A vacuum fitting has a woven filter disc in the end of its aluminium stud, and this part must keep the disc there while air passes at up to -90 kPa. From the stud's end face, a 7.7 mm counterbore goes 0.5 mm deep, then a 7 mm H7 seat with a 0.3 mm lead-in runs to a ledge at 3.74 mm, where a 6 mm air bore continues. The disc lies on that ledge, 6.8 mm across and 0.28 mm thick. Nothing may stand above the end face or narrow the air bore, and a clogged disc pushes outwards. The filter is blown clean in place, so the part never needs to come out. Yearly need: 20,000.

A clogged disc pushes with at most 0.09 MPa x 38.5 mm2 = 3.5 N, so a press fit is enough and saves a thread or glue. The shank is 7.035 mm js7, which leaves 0.013 to 0.043 mm of interference in the H7 seat.

Free-cutting brass C360 suits a small ring with a 0.52 mm wall. It is turned and parted from bar in one chucking, then nickel plated, with the tolerance applying after plating.

The 7.6 x 0.5 mm flange stops the press stroke and ends flush in the counterbore. At 3.5 mm overall, the sleeve leaves 0.24 mm above the ledge for a 0.28 mm disc, so the weave is nipped by 0.04 mm. The leading end tapers by 0.15 mm per side over 0.4 mm and enters the seat freely before the press begins. The bore is 6 mm, the same as the air way below.

The model, in build123d:

```python
"""Sleeve. Rim of the filter: pressed into the stud, it clamps the mesh on its ledge. z = 0 is the flange's top."""

from build123d import *

AIR_BORE = 6
SEAT_D = 7
FLANGE_D = 7.6
FLANGE_T, SLEEVE_L = 0.5, 3.5
SLEEVE_PRESS = 0.035  # interference in its seat
NOSE_L, NOSE_STEP = 0.4, 0.15  # the sleeve's 20 degree nose

shank = (SEAT_D + SLEEVE_PRESS) / 2
with BuildPart() as sleeve:
    with BuildSketch(Plane.XZ):
        Polygon((AIR_BORE / 2, 0), (AIR_BORE / 2, -SLEEVE_L), (shank - NOSE_STEP, -SLEEVE_L), (shank, NOSE_L - SLEEVE_L),
                (shank, -FLANGE_T), (FLANGE_D / 2, -FLANGE_T), (FLANGE_D / 2, 0), align=None)
    revolve(axis=Axis.Z)

result = sleeve.part
```
